Two of these posts hang a robot hand's cross bar below its upper plate. The bar carries two suction cups for food pots.

- The plate is 6 mm thick with 5.5 mm holes. The bar is 8 mm thick with 6 mm holes. Each post stands on one pair of holes, 48 mm from the hand's centre.
- Vacuum ejectors stand 36 mm above the bar, beyond the plate's ends, and 4 mm hoses leave from their tops. Keep at least 10 mm between those tops and the level of the plate's underside.
- Sideways force of 20 N at the cups, which hang 93 mm below the bar's upper face, shared by both posts.
- Hosed down daily above closed pots, so no ledges or crevices along the post.
- The bar must come off without disturbing the plate.
- 2,400 a year.

A length of 48 mm leaves 12 mm above the ejectors for the hoses to turn. More would only lengthen the lever.

The post is a plain 14 mm round bar with an M5 thread in each end, so each joint opens by itself. The threads are 12 mm deep. With a 16 mm screw, 10 mm engages through the plate and 8 mm through the bar, which is 1.6 diameters at the least.

The 20 N force acts 48 + 93 = 141 mm below the plate and gives 20 × 0.141 / 2 = 1.4 N m at the top of each post. That bends the bar to about 5 MPa. The joint stays closed with 8 × 1.4 / 0.014 = 800 N of screw preload, which an M5 screw gives easily. A thinner post would be strong enough but would give the joint a narrower foot.

6061 is light at the end of the arm. The post is turned in two chuckings and anodised, and its smooth side rinses clean.

The model, in FreeCAD:

```python
"""Hand post. Its upper end, under the plate, is z = 0, and z runs down to the bar."""

import FreeCAD as App
import Part
from FreeCAD import Vector

EDGE = 0.3
PITCH_OF = {2.5: 0.45, 3: 0.5, 4: 0.7, 5: 0.8, 6: 1, 8: 1.25, 10: 1.5}


def pilot_hole(d, depth):
    """Diameter and full depth of the drill that goes before a tap."""
    return round(d - PITCH_OF[d], 1), depth + 2 * PITCH_OF[d]


def tapped(level, way, d, depth):
    """A tapped hole on the axis, from the end at that level. way: 1 toward +z, -1 toward -z."""
    axis = Vector(0, 0, way)
    drill, deep = pilot_hole(d, depth)
    thread = Part.makeCylinder(d / 2, depth, Vector(0, 0, level), axis)
    pilot = Part.makeCylinder(drill / 2, deep - depth, Vector(0, 0, level + way * depth), axis)
    tip = Part.makeCone(drill / 2, 0, 0.18 * drill, Vector(0, 0, level + way * deep), axis)
    return thread.multiFuse([pilot, tip])


POST_L = 48


def make_hand_post():
    post = Part.makeCylinder(14 / 2, POST_L)
    post = post.makeChamfer(EDGE, [e for e in post.Edges if isinstance(e.Curve, Part.Circle)])
    upper_screw = tapped(0, 1, 5, 12)
    lower_screw = tapped(POST_L, -1, 5, 12)
    return post.cut(upper_screw).cut(lower_screw).removeSplitter()


result = make_hand_post()
Part.show(result)
```
